Our floor robot keeps its dust and its mopping water in one drawer at the back. Design the drawer's body: at least 250 ml of dust and 200 ml of water, both visible to the owner.

Datum: robot's centre, x to its left, y rearward, heights from the floor. The bay is 170.6 mm wide, with its floor at 12 mm and its front wall at y = 52.5. The rear corners must stay within a 158 mm radius. Lids close the top, at 62 mm.

Joints:
- front seal at y = 54: dust inlet 36 x 16 at x = 0, height 46; 7 mm water valve at x = -70, height 20
- rear, y = 147: emptying port 36 x 16, height 26
- left side: round fan seal, 24 to 26 mm across its lip, at y = 70, height 40

A filter of 82 x 48 x 12 mm stands upright, lengthwise, between dust and fan. Those are its sizes at the top; it narrows by 0.6 degrees a side to its foot. A foam seal, squeezed to 1 mm, lies on its fan side. Suction may reach 16 kPa during emptying. The drawer is pulled out and rinsed often. 60,000 a year.

The owner must see dust and water, so the body is clear polycarbonate, which is tough as well. Injection moulding gives an open-topped box; slides form the flat front and rear faces and the ports.

It is 170 mm wide, 93 mm long and 49.8 mm high, with 1.8 mm walls. A 3 mm wall divides it. The tank takes the right side, with about 250 ml. The dust room takes the middle, with about 320 ml.

The filter stands in a slot at the left, between two thin frames cut open over most of their area. Beyond it, a narrow clean-air room leads to a 23 mm hole for the fan, small enough for the seal's lip to land on solid wall.

The frames leave only 3 mm sills along the floor, too low to count as supports, so the floor spans about 102 x 89 mm, from the dividing wall to the left side. At 16 kPa it sees 0.36 x 0.016 x 89^2 / 1.8^2 = 14 MPa, well under the 60 MPa or so at which polycarbonate yields.

A small lug on the front holds the dust lid's catch, and two ribs at the rear locate the part that is welded round the emptying port.

CAD program (build123d, mm):

```python
"""Bin."""

from build123d import *

RIB = 1.3
DRAFT = 0.6
FOAM_GAP = 1.0
INLET_Z = 46.0
BIN_X, BIN_Y, BIN_Z, BIN_R, DIVIDER_X = 85.0, (54.0, 147.0), (12.2, 62.0), 157.0, (-22.0, -19.0)
PORT, PORT_Z, FILTER_X, FILTER_Y = (36.0, 16.0), 26.0, (59.0, 71.0), (55.9, 137.8)
VALVE_AT = (-70.0, 20.0)
PORT_FRAME = (26.0, 14.4, 43.0, 156.0)
CATCH_X = 77.0
CATCH_W = 10.0
CATCH_Z = 51.0
CATCH_LUG = 0.9
FAN_Y = 70.0
FAN_Z = 40.0
FAN_INLET_D = 29.0
FRONT = Plane((0, 0, 0), x_dir=(1, 0, 0), z_dir=(0, -1, 0))  # sketch in x, z; depth runs to -y
SIDE = Plane.YZ  # sketch in y, z; depth runs to +x


def poly(points, r=0):
    face = Face(Wire.make_polygon([(*p, 0) for p in points]))
    face = face if face.normal_at().Z > 0 else Face(Wire.make_polygon([(*p, 0) for p in points[::-1]]))
    return face.fillet_2d(r, face.vertices()) if r else face


def rect(x0, x1, y0, y1, r=0):
    return poly([(x0, y0), (x1, y0), (x1, y1), (x0, y1)], r)


def oblong(length, width, at=(0, 0), r=0, angle=0):
    return Location((*at, 0), angle) * rect(-length / 2, length / 2, -width / 2, width / 2, r)


def disc(d, at=(0, 0)):
    return Pos(*at) * Face(Wire.make_circle(d / 2))


def common(first, second):
    return first.intersect(second).face()


def prism(outline, z0, z1, draft=DRAFT, on=Plane.XY):
    """The outline, true to size at z0, drawn to z1 and narrowing by the draft."""
    way = Vector(0, 0, z1 - z0)
    solid = Solid.extrude(Pos(0, 0, z0) * outline, way)
    if draft:
        sides = [f for f in solid.faces() if abs(f.normal_at().Z) < 0.5]
        solid = solid.draft(sides, Plane((0, 0, z0), z_dir=way), draft)
    return on.location * solid


def box(x0, x1, y0, y1, z0, z1):
    return Solid.make_box(abs(x1 - x0), abs(y1 - y0), abs(z1 - z0), Plane((min(x0, x1), min(y0, y1), min(z0, z1))))


def pad(outlines, z0, z1, draft=DRAFT, on=Plane.XY, mode=Mode.ADD):
    add([prism(o, z0, z1, draft, on) for o in (outlines if isinstance(outlines, list) else [outlines])], mode=mode)


def pocket(outlines, z0, z1, draft=DRAFT, on=Plane.XY):
    pad(outlines, z0, z1, draft, on, Mode.SUBTRACT)


def holes(d, points, z0, z1, on=Plane.XY):
    pocket([disc(d, p) for p in points], z0, z1, 0, on)


def left_right(x0, x1, y0, y1):
    return [rect(x0, x1, y0, y1), rect(-x1, -x0, y0, y1)]


def inlet_outline(grow):
    return oblong(PORT[0] + 2 * grow, PORT[1] + 2 * grow, (0, INLET_Z), 2 + grow)


def bin_outline(x0, x1, inset=0):
    return common(rect(x0, x1, BIN_Y[0] + inset, BIN_Y[1] - inset), disc(2 * (BIN_R - inset)))


def port_outline(grow):
    return oblong(PORT[0] + 2 * grow, PORT[1] + 2 * grow, (0, PORT_Z), 2 + grow)


(low, top), inner, floor = BIN_Z, BIN_X - 1.8, BIN_Z[0] + 1.8
with BuildPart() as tub:
    pad(common(rect(-BIN_X, BIN_X, 40, 170), disc(2 * BIN_R)), top, low)
    add(box(-99, 99, *BIN_Y, 0, 70), mode=Mode.INTERSECT)  # flat faces for the seals
    pad(left_right(PORT_FRAME[0] + 0.1, PORT_FRAME[0] + 1.3, 20, 56), -BIN_Y[1], -BIN_Y[1] - 1.2, 0, FRONT)  # locate the port frame for welding
    pad(poly([(BIN_Y[0] + y, CATCH_Z + z) for y, z in ((0.5, 0), (-CATCH_LUG, 0), (-CATCH_LUG, 0.6), (0.5, 3.4))]), CATCH_X - CATCH_W / 2, CATCH_X + CATCH_W / 2, 0, SIDE)  # lug of the lid's catch
    rooms = [(-inner, DIVIDER_X[0]), (DIVIDER_X[1], FILTER_X[0] - 0.05 - RIB), (FILTER_X[0] - 0.05, FILTER_X[1] + FOAM_GAP), (FILTER_X[1] + FOAM_GAP + RIB, inner)]  # tank, dust, filter, clean air
    pocket([bin_outline(*x, 1.8) for x in rooms], top, floor)
    pocket(rect(FILTER_X[0] - 4, FILTER_X[1] + 4, FILTER_Y[0] + 4, FILTER_Y[1] - 7), top, floor + 3)
    pocket(inlet_outline(0), -BIN_Y[0], -BIN_Y[0] - 3, 0, FRONT)
    pocket(port_outline(0), -BIN_Y[1], -BIN_Y[1] + 3, 0, FRONT)
    holes(7, [VALVE_AT], -BIN_Y[0], -BIN_Y[0] - 3, FRONT)
    holes(FAN_INLET_D - 6, [(FAN_Y, FAN_Z)], BIN_X - 3, BIN_X + 1, SIDE)

result = tub.part
```
